A pneumatic rehabilitation glove moves the thumb from a cloth backing along its back. This part holds the thumb's first segment against that backing.

- Datum: the middle of the anchor on the backing, with x toward the thumb tip.
- The backing is 2 mm cloth, at least 28 mm wide here. The part joins its underside along two lines, 28 mm apart over the outside, within x = -8 to 20 mm.
- The thumb's joints lie across the backing at x = -13 and x = 23.5 mm. The outer one bends 80 degrees toward the palm.
- A fingertip pocket begins at x = 33 mm on the sides and 40 mm on the palm side.
- Thumbs up to 70 mm round must enter without stretching the part.
- When the thumb is lifted open, it pulls on the part with about 7 N.
- It touches damp skin and is wiped clean.
- 20,000 are needed a year.

The part has to carry a small pull on skin and stay out of the way of a bending joint. A soft band does both. I cut it flat from 2 mm neoprene cloth on a steel-rule die and sew it under the backing.

In use it forms a U with 9 mm straight sides and a half round of 12 mm inside radius. With the backing across the top, the inside girth is 3.14 × 12 + 2 × 9 + 24 = 80 mm, so a 70 mm thumb enters freely.

At the seams the band runs from x = -3 to 18 mm, which gives 21 mm of stitching on each side. Toward the palm both edges fall back, to x = 1 and 13 mm. This clears space where the flesh folds as the joints bend.

The narrowest section is 12 by 2 mm. Half of the 7 N on 24 mm² is only 0.15 MPa.

The part in FreeCAD (millimetres):

```python
"""Thumb loop. x is as in the brief, but y points to the palm and z across the thumb: the middle of the backing's underside lies at y = -29.4, z = -13."""

import FreeCAD as App
import Part
from FreeCAD import Vector
from math import cos, pi, sin

CLOTH_T = 2  # neoprene, whose cut edges are butted and sewn over, with no allowance
width, depth = 28, 23
back_side, back_palm = -3, 1
front_side, front_palm = 18, 13

radius = (width - CLOTH_T) / 2
fold_length = pi * radius
side = fold_length / 2
side_leg = depth - width / 2  # the straight side of the loop, from the backing down to its round


def band_edge(side_x, palm_x, part):
    """x of an edge at this part of the fold. It falls back at the palm, so that the joint can bend."""
    return palm_x + (side_x - palm_x) * (2 * part - 1) ** 2


def cloth_section(part):
    """The section across the cloth at this part of the fold."""
    back = band_edge(back_side, back_palm, part)
    front = band_edge(front_side, front_palm, part)
    inner, outer = radius - CLOTH_T / 2, radius + CLOTH_T / 2
    angle = pi * part
    points = [
        Vector(x, -side + r * sin(angle), -radius + r * cos(angle))
        for x, r in ((back, inner), (front, inner), (front, outer), (back, outer))
    ]
    return Part.makePolygon(points + points[:1])


steps = 16
fold = Part.makeLoft([cloth_section(k / steps) for k in range(steps + 1)], True, False)

legs = [
    Part.makeBox(front_side - back_side, side_leg, CLOTH_T, Vector(back_side, -side - side_leg, z - CLOTH_T / 2))
    for z in (0, -2 * radius)
]

loop = fold.multiFuse(legs).removeSplitter()

result = loop
Part.show(result)
```
